Eight short hose connections carry milk in each milking station, four on the teat cups and four on the receiver's lid, and one part should serve both places; that makes 1,600 a year. In a cup it enters a 12 mm port, 6 mm deep as set at assembly, and on the lid it stands square over a 10 mm hole; it is welded in both places. A rubber milk hose for a 12 mm stem is pushed on and clipped, the line works at 44 kPa of vacuum, and hot wash chemicals follow the milk.

At 1,600 a year the cheapest good answer is a plain piece of tube. I saw it from 12 × 1 mm tube in 316, which stands milk and wash chemicals, and deburr the ends.

- **Outside:** 12 mm fits the cup's port and the hose without turning.
- **Inside:** a 1 mm wall leaves 10 mm, the same as the hole in the lid. Milk meets no step there, and nothing collects.
- **Length:** 26 mm. With 6 mm in the cup, 20 mm remains for hose and clip. On the lid all 26 mm stands free.

There is no barb. Vacuum pulls the hose onto the stem and the clip holds it, while a barb would need turning and would make hose changes harder. Both ends are alike, so it cannot be fitted the wrong way round.

CAD program (build123d, mm):

```python
"""Milk nipple."""

from functools import cache
from build123d import *

MILK_PORT = (12, 33)
NIPPLE = 26
ADD, CUT = Mode.ADD, Mode.SUBTRACT
WAY = {"x": (1, 0, 0), "y": (0, 1, 0), "z": (0, 0, 1), "-x": (-1, 0, 0), "-y": (0, -1, 0), "-z": (0, 0, -1)}


def across(axis, at):
    return {"x": Plane.YZ.offset(at), "y": Plane.XZ.offset(-at), "z": Plane.XY.offset(at)}[axis]


def boss(axis, a, b, d, spots=((0, 0),), mode=ADD):
    with BuildSketch(across(axis, a)) as sketch:
        with Locations(*map(tuple, spots)):
            Circle(d / 2)
    extrude(sketch.sketch, b - a, dir=WAY[axis], mode=mode)


def hole(axis, a, b, d, spots=((0, 0),)):
    boss(axis, a, b, d, spots, CUT)


def pipe(axis, a, b, d, wall):
    boss(axis, a, b, d)
    hole(axis, a, b, d - 2 * wall)


@cache
def make_milk_nipple():
    with BuildPart() as piece:
        pipe("z", 0, NIPPLE, MILK_PORT[0], 1)
    return piece.part


result = make_milk_nipple()
```
